A floor-cleaning robot rests its nose on one swivelling caster. This part is the roller that turns in the caster's fork.

- It runs on a fixed, smooth steel pin of 3 mm diameter, whose axis is 12 mm above the floor.
- The fork's cheeks stand 20.4 mm apart at their closest. Its roof is 13.5 mm above the pin's axis and its front wall 13 mm ahead of it.
- Normal load is a few newtons. Coming off a sill nose first, it may carry the robot's whole 38 N, with a full water tank.
- Travel is 0.3 m/s, about 240 rpm, while the fork swivels on the spot under load.
- Dust, hair and damp reach it, and nobody will oil it.
- 100,000 are needed a year.

The pin's height fixes the radius at 12 mm. Acetal slides on steel without oil and hardly swells in damp, so the roller needs no bush: even if only 5 mm of the bore bears on the 3 mm pin, 38 N is 2.5 MPa.

It is 19 mm wide, which leaves 0.7 mm to each cheek. The tread is crowned by 2 mm, so it touches the floor near its middle and scrubs less when the fork swivels.

It is injection moulded and parted on the crown, where the diameter is largest. A solid barrel would sink and cool slowly, so both ends are hollowed to a 2 mm web in the middle, between a hub and the tread. The bore is 3.2 mm in the middle and opens to 3.4 mm at the ends, as draft for two core pins.

The model, in CadQuery:

```python
"""Caster roller. The pin's axis, level in the robot, is z here; the origin is in the roller's middle."""

import math

import cadquery as cq

DRAFT = 0.6
CASTER_R = 12
CASTER_W = 19

half = CASTER_W / 2
crown = 2
bore_end = 1.6 + half * math.tan(math.radians(DRAFT))
narrowing = (half - 1) * math.tan(math.radians(1.5))

result = (
    cq.Workplane("XZ")
    .moveTo(CASTER_R - crown, -half)
    .threePointArc((CASTER_R, 0), (CASTER_R - crown, half))
    .lineTo(CASTER_R - 3.5, half)
    .lineTo(CASTER_R - 3.5 - narrowing, 1)
    .lineTo(3.3 + narrowing, 1)
    .lineTo(3.3, half)
    .lineTo(bore_end, half)
    .lineTo(1.6, 0)
    .lineTo(bore_end, -half)
    .lineTo(3.3, -half)
    .lineTo(3.3 + narrowing, -1)
    .lineTo(CASTER_R - 3.5 - narrowing, -1)
    .lineTo(CASTER_R - 3.5, -half)
    .close()
    .revolve(360, (0, 0, 0), (0, 1, 0))
)
```
